Design the end fitting of a robot's carbon rod, which holds a plastic liner on a ball. All sizes run from the ball's centre, with the rod's axis square to the liner's.

- Liner: Ø24, from 8 mm behind the centre to 2 mm in front, with a Ø24.7 snap barb between 0.9 behind and 0.5 in front. Worn liners must come out.
- Ball stud, in front: neck Ø9 to 12 mm out, then a cone to Ø18 at 21. The rod leans 44° toward it at work, and 52° when an arm runs onto its stop. The arm or platform that carries the stud begins 28 mm out and reaches 13 mm from the stud's axis on the rod's side.
- Rod tube: Ø22 outside, starting 42.5 mm along the rod.
- A Ø4.96 pin crosses 34 mm along, square to rod and liner. Spools on it begin 14 mm from the rod's axis, the flanges of their bushes 13.5 mm.

The load along the rod is ±1.3 kN at each pick. It moves fast, so grams count. 2,400 a year.

Light weight and a reversing load on a thin ring point to 7075-T6; I estimate about 110 MPa in the ring, to be tested. Most of the shape is round about the rod's axis, so it is turned, and the open side and liner seat are then milled.

The head is a Ø32 sphere, which leaves 3.5 mm outside the liner's groove. It is cut flat 2 mm in front of the ball's centre, so that the stud's neck has room when the rod leans. From 28 mm along the rod the cut slopes out at 45° to the shank, which at 52° passes the arm's edge by 39.5 × cos 52° - 13.5 × sin 52° - 13 = 0.7 mm. A groove of Ø24.9 takes the liner's barb. Behind the seat a Ø17 eye lets a punch drive the liner out.

The shank is Ø27, so that the flanges of the spools' bushes run against it. Its bore of Ø22.2 leaves 0.1 mm for adhesive all round the tube. Over 29 mm of bond, 1,300 / (π × 22 × 29) = 0.65 MPa. The pin hole is reamed through solid metal below the bore.

The part in CadQuery (millimetres):

```python
"""Socket."""

import math
import cadquery as cq

LEAD_IN = 0.5
HEAD_D, SHANK_D, SHANK_LENGTH, HEAD_BLEND, SOCKET_FACE, SOCKET_RAMP = 32, 27, 72, 12, 2, 28
LINER_D = 24
LINER_DEPTH = 8
SOCKET_EYE = 17
BARB_GROOVE_D = 24.9
BARB_GROOVE_Z = (-1, 0.6)
TUBE_D = 22
TUBE_SEAT = 42
GLUE_GAP = 0.2
PIN_AT = 34
PIN_D = 5


def socket_section():
    """The socket as turned: the ball's centre at the origin, the rod toward +z."""
    head, shank, bore = HEAD_D / 2, SHANK_D / 2, (TUBE_D + GLUE_GAP) / 2
    # centre of the blend between ball and shank
    blend_x = shank + HEAD_BLEND
    blend_z = math.sqrt((head + HEAD_BLEND) ** 2 - blend_x**2)
    on_ball = head / (head + HEAD_BLEND)
    return (
        cq.Workplane("XZ")
        .moveTo(0, -head)
        .threePointArc((head, 0), (blend_x * on_ball, blend_z * on_ball))
        .tangentArcPoint((shank, blend_z), relative=False)
        .lineTo(shank, SHANK_LENGTH - 1)
        .lineTo(shank - 1, SHANK_LENGTH)
        .lineTo(bore + LEAD_IN, SHANK_LENGTH)
        .lineTo(bore, SHANK_LENGTH - LEAD_IN)
        .lineTo(bore, TUBE_SEAT)
        .lineTo(0, TUBE_SEAT)
        .close()
    )


socket = socket_section().revolve(360, (0, 0, 0), (0, 1, 0))

front = (
    cq.Workplane("YZ")
    .polyline([
        (SOCKET_FACE, -HEAD_D),
        (HEAD_D, -HEAD_D),
        (HEAD_D, SOCKET_RAMP + HEAD_D - SOCKET_FACE),
        (SOCKET_FACE, SOCKET_RAMP),
    ])
    .close()
    .extrude(HEAD_D, both=True)
)
socket = socket.cut(front)

socket = socket.copyWorkplane(cq.Workplane("ZX", origin=(0, SOCKET_FACE, 0))).cboreHole(
    SOCKET_EYE, LINER_D, SOCKET_FACE + LINER_DEPTH, HEAD_D
)

barb_groove = (
    cq.Workplane("ZX", origin=(0, BARB_GROOVE_Z[0], 0))
    .circle(BARB_GROOVE_D / 2)
    .extrude(BARB_GROOVE_Z[1] - BARB_GROOVE_Z[0])
)
pin = cq.Workplane("YZ", origin=(0, 0, PIN_AT)).circle(PIN_D / 2).extrude(HEAD_D / 2, both=True)

result = socket.cut(barb_groove).cut(pin)
```
